A rack power unit, built 10,000 times a year, needs a lid that closes the top and both sides of its steel tray. Measure from mid-width, front face and underside (x, y, z in mm).
- Tray: sides at x ±219.9; front ledge, y 7.5–17.5, top at z 42.7; rear wall's inner face at y 324.6.
- The front panel's rim ends at y 12 and is 442.4 wide and 43.7 high. The lid lies flush with it.
- Fans fill x −172 to −48 up to z 42.4 at the rear wall.
- Screws: M3 through the rear wall at x −195, −38, 44, 126, 208, z 36; M3 with undercut countersunk heads, 5 across and 0.7 high, into the tray's sides at y 162 and 297, z 8; M4 from the rack ears at y 16 and 41, z 8.85 and 34.85.
- Nothing may stand proud of the sides, where the ears and rack posts pass.
- It goes on from above, bonds electrically to the tray, and is visible outside.

Bonding and containment call for metal, so the lid is 1 mm galvanised steel DX51D, punched and folded. Paint goes on the outside only; bare zinc inside touches the tray.

The skirts clear the tray by 0.3 mm a side, so the lid drops straight on. Its front edge starts at y 12.3 and rests on 5.2 mm of the ledge.

At the rear, two flanges fold down inside the tray's wall to z 31. They stop 3 mm short of the fans on each side. Plain 1 mm sheet gives two turns of M3 thread, so each rear screw gets a collar that makes the thread 2 mm long, or four turns.

The side screws sit in 5 mm countersinks and finish flush. The front ear screws pass through notches open to the edge, because a closed 4.5 mm hole would leave a strip only 1.45 mm wide.

The part in CadQuery (millimetres):

```python
"""Cover."""

import cadquery as cq

WIDTH, DEPTH, HEIGHT = 442.4, 325.6, 43.7
COVER_T, TRAY_T = 1, 1  # each is bent at a radius of its thickness
CEILING = HEIGHT - COVER_T
FLANGES, FLANGE_Z, RELIEF_W = [(-215, -175), (-45, 215)], 31, 1.2  # the cover's rear edge folds down on both sides of the fans
RELIEF_Y = DEPTH - TRAY_T - 2 * COVER_T - 0.4
REAR_SCREWS = [(x, 36) for x in (-195, -38, 44, 126, 208)]
COLLAR_H = 1
COVER_SCREWS = [(162, 8), (297, 8)]  # y, z
COVER_HOLE = 3.9
COVER_SINK = 5
EAR_HOLE = 4.5
EAR_HOLES = [(y, z) for y in (16, 41) for z in (-13, 13)]
EAR_SCREWS = [(y, HEIGHT / 2 + z) for y, z in EAR_HOLES]
PANEL_D = 12
SEAM = 0.3
COVER_Y = PANEL_D + SEAM
FROM_FRONT = (True, False, False)

t = COVER_T
rear = DEPTH - TRAY_T

inside = (
    cq.Workplane(origin=(0, COVER_Y, 0))
    .box(WIDTH - 2 * t, DEPTH - COVER_Y, CEILING, centered=FROM_FRONT)
    .edges("|Y and >Z")
    .fillet(t)
)
cover = (
    cq.Workplane(origin=(0, COVER_Y, 0))
    .box(WIDTH, DEPTH - COVER_Y, HEIGHT, centered=FROM_FRONT)
    .edges("|Y and >Z")
    .fillet(2 * t)
    .cut(inside)
)

for left, right in FLANGES:
    relief = cq.Workplane(origin=((left + right) / 2, RELIEF_Y, CEILING)).box(
        right - left + 2 * RELIEF_W, DEPTH - RELIEF_Y, t, centered=FROM_FRONT
    )
    corner = cq.Workplane(origin=(left, RELIEF_Y, FLANGE_Z))
    under = (
        corner.box(right - left, rear - t - RELIEF_Y, CEILING - FLANGE_Z, centered=False)
        .edges(">Y and >Z")
        .fillet(t)
    )
    flange = (
        cq.Workplane(origin=(left, RELIEF_Y, FLANGE_Z))
        .box(right - left, rear - RELIEF_Y, HEIGHT - FLANGE_Z, centered=False)
        .edges(">Y and >Z")
        .fillet(2 * t)
        .cut(under)
    )
    cover = cover.cut(relief).union(flange)

# collars, tapped M3
screws = cq.Workplane("XZ", origin=(0, rear, 0)).pushPoints(REAR_SCREWS)
collars = screws.circle((3 + t) / 2).extrude(t + COLLAR_H)
taps = (
    cq.Workplane("XZ", origin=(0, rear, 0))
    .pushPoints(REAR_SCREWS)
    .circle(1.5)
    .extrude(t + COLLAR_H)
)
cover = cover.union(collars).cut(taps)

for side in (-1, 1):
    outward = cq.Plane(origin=(side * WIDTH / 2, 0, 0), xDir=(0, 1, 0), normal=(side, 0, 0))
    cover = (
        cover.copyWorkplane(cq.Workplane(outward))
        .pushPoints([(y, side * z) for y, z in COVER_SCREWS])
        .cskHole(COVER_HOLE, COVER_SINK, 90, depth=t)
    )

ear_holes = (
    cq.Workplane("YZ")
    .pushPoints(EAR_SCREWS)
    .circle(EAR_HOLE / 2)
    .extrude(WIDTH / 2, both=True)
)
# under the ears, the front holes are open to the edge
ear_slots = (
    cq.Workplane("YZ")
    .pushPoints([(y - EAR_HOLE / 2, z) for y, z in EAR_SCREWS[:2]])
    .rect(EAR_HOLE, EAR_HOLE)
    .extrude(WIDTH / 2, both=True)
)
cover = cover.cut(ear_holes).cut(ear_slots)

result = cover
```
